Pulling this lever down turns a cam shaft that presses the main filter of a mobile downdraft welding table onto its seat. It must not come down past a filter that isn't home. Datum: the shaft's axis and the plane of the lever's back; "ahead" is toward the user.

- Shaft: 12 mm, with a flat 4 mm from its axis and 4 mm long, and an M5 thread in its end.
- Turning it takes about 2.4 N m (estimate); aim for a 15 N pull.
- Down, the lever meets an edge 148 mm below the axis and 14 outboard.
- Up, after 91°, it is stopped by a shelf lip 5.6 mm above the axis that begins 38 ahead.
- The filter's front is 2 mm behind the back plane, its side 10 outboard.
- The shut door's inside is 54 ahead. A bar on it reaches back to 22 ahead and must strike a lever left up.

800 a year, two per machine.

A 15 N pull and 2.4 N m ask for a 160 mm arm. That length also lets the lower stop meet the arm's straight part, just short of the bend. The lever is 4 mm S235, laser cut, folded once and zinc plated.

Its thickness matches the length of the shaft's flat, so a screw and washer can hold it there. The 12.2 mm bore has a matching flat and lies in a 26 mm boss, which leaves about 7 mm of metal round it. The arm is 16 mm wide and sees 15 N × 150 mm / 171 mm³ = 13 MPa.

The end is folded forward as a grip, 44 mm long. It reaches 6 mm under the shelf's lip, which stops it when up, and 22 mm into the path of the door's bar. With the lever down, it stays 10 mm clear of the shut door.

The arm swings flat across the filter's front edge. A filter that stands out more than 2 mm blocks it.

The part in build123d (millimetres):

```python
"""Clamp lever."""

from collections import namedtuple
from functools import cache
from math import radians, sin, tan
from build123d import *

SHEET = 1.5
SEAM = 0.2  # between folded edges that are welded
CLAMP_SHAFT_D = 12
CLAMP_FLAT = 4
LEVER_L = 160
LEVER_W = 16
LEVER_T = 4
LEVER_BOSS = 26
LEVER_GRIP = 44


def corners(u0, u1, v0, v1):
    """A rectangle whose sides are LOW, RIGHT, HIGH and LEFT, in that order."""
    return [(u0, v0), (u1, v0), (u1, v1), (u0, v1)]


LOW, RIGHT, HIGH, LEFT = range(4)
Leg = namedtuple("Leg", "length turn short", defaults=(90, (None, None)))


def flange(root, legs, spans, t):
    """Folds that follow each other. root has x along the edge, y off the sheet and z through it; a span is the start and end of the bend, of the flat's root and of its tip."""
    solids = []
    for k, (leg, (bend, foot, tip)) in enumerate(zip(legs, spans)):
        hinge = Axis(root.from_local_coords((0, 0, 2 * t if leg.turn > 0 else -t)), root.x_dir * (1 if leg.turn > 0 else -1))
        section = Face(Wire.make_polygon([root.from_local_coords((x, 0, z)) for x, z in corners(*bend, 0, t)]))
        solids.append(Solid.revolve(section, abs(leg.turn), hinge))
        root = Plane(hinge.position + (root.origin - hinge.position).rotate(Axis((0, 0, 0), hinge.direction), abs(leg.turn)), root.x_dir, root.z_dir.rotate(Axis((0, 0, 0), root.x_dir), leg.turn))
        flat = leg.length - 2 * t * (1 if k == len(legs) - 1 else 2)
        outline = [(foot[0], 0), (foot[1], 0), (tip[1], flat), (tip[0], flat)]
        solids.append(Solid.extrude(Face(Wire.make_polygon([root.from_local_coords(p) for p in outline])), root.z_dir * t))
        root = Plane(root.from_local_coords((0, flat)), root.x_dir, root.z_dir)
    return solids


def folded(plane, outline, flanges, t=SHEET):
    """A sheet whose outside lies on plane, in outside sizes, with flanges {side: legs} folded toward the plane's z.
    Flanges that meet close corner to corner for the weld, and their lips are mitred."""
    points, n = [Vector(p) for p in outline], len(outline)
    ways = [(points[(k + 1) % n] - points[k]).normalized() for k in range(n)]
    back = [2 * t * (k in flanges) for k in range(n)]
    turns = [radians(ways[k - 1].get_angle(ways[k])) for k in range(n)]
    web = [points[k] + (ways[k] * back[k - 1] - ways[k - 1] * back[k]) / sin(turns[k]) for k in range(n)]
    with BuildPart() as part:
        with BuildSketch(plane):
            Polygon(*web, align=None)
        extrude(amount=t)
        for side, legs in flanges.items():
            spans = []
            for k, leg in enumerate(legs):
                ends = []
                for corner, neighbour, way, short in ((side, (side - 1) % n, 1, leg.short[0]), ((side + 1) % n, (side + 1) % n, -1, leg.short[1])):
                    end = ((web[corner] if short is None else points[corner]) - web[side]).dot(ways[side]) + way * (short or 0)
                    other, slope = flanges.get(neighbour, []), tan(turns[corner] / 2)
                    if short is None and other and k == 0:
                        ends.append((end + way * SEAM, *[end - way * (t * slope - SEAM / 2)] * 2))
                    elif short is None and other and leg.turn > 0:
                        mitre = (leg.length - 2 * t) * slope * (len(other) > k)
                        ends.append((end + way * SEAM, end + way * SEAM, end + way * (SEAM + mitre)))
                    else:
                        ends.append((end, end, end))
                spans.append(list(zip(*ends)))
            add(flange(Plane(plane.from_local_coords(web[side]), plane.origin - plane.from_local_coords(ways[side]), plane.z_dir), legs, [[(-a, -b) for a, b in span] for span in spans], t))
    return part.part


@cache
def make_clamp_lever():
    """Drawn with its arm straight up from the shaft's axis, x = z = 0; its back is y = 0 and its grip points ahead, to -y.
    Pulled down, it bars the filter's way and lies on its lower stop, with the cams past dead centre."""
    with BuildPart() as part:
        add(folded(Plane.XZ, corners(-LEVER_W / 2, LEVER_W / 2, 0, LEVER_L), {HIGH: [Leg(LEVER_GRIP)]}, LEVER_T))
        with BuildSketch(Plane.XZ):
            Circle(LEVER_BOSS / 2)
        extrude(amount=LEVER_T)
        with BuildSketch(Plane.XZ):
            Circle(CLAMP_SHAFT_D / 2 + 0.1)
            with Locations((0, CLAMP_FLAT + 0.1)):
                Rectangle(LEVER_W, LEVER_W, align=(Align.CENTER, Align.MIN), mode=Mode.SUBTRACT)
        extrude(amount=LEVER_T, mode=Mode.SUBTRACT)
    return part.part


result = make_clamp_lever()
```
